A wardrobe's back is a 6 mm plywood sheet, 1,560 mm high, over bays up to 586 mm wide, and it would drum and bow when packed clothes press on it. This piece stiffens the sheet from inside, standing between the floor at a height of 15 mm and the ceiling at 1,542 mm. The shelves end 12 mm in front of the sheet. Five go in each wardrobe, 750 a year; those in the open hanging bay are in plain view.

A strip glued to the sheet is enough, so this is a plain oak board, sawn to size, with the grain upright.

Its 12 mm thickness fills the room behind the shelves exactly, so their rear edges meet it. Glued on, it makes the back 18 mm thick along that line. Stiffness goes with the cube of thickness, so at a similar modulus the strip stiffens its width about (18/6)³ = 27 times.

It is 74.6 mm wide, which gives the glue a broad face. The length is 1,526.6 mm, 0.2 mm short at each end, so the finished back goes in from behind without scraping the floor or the ceiling.

The part in CadQuery (millimetres):

```python
"""Back upright. z = 0 is at mid-length, 778.5 mm above the plywood sheet's lower edge; y = 0 is the face away from the sheet."""

import cadquery as cq

FIT = 0.2  # taken off each end and each long edge, for clearance
CASE_H = 1560
FLOOR_T = 15
TOP_T = 18
BATTEN_W, BATTEN_T = 75, 12
CEILING = CASE_H - TOP_T

x = BATTEN_W - 2 * FIT
z = CEILING - FLOOR_T - 2 * FIT

result = cq.Workplane("XY").box(x, BATTEN_T, z, centered=(True, False, True))
```
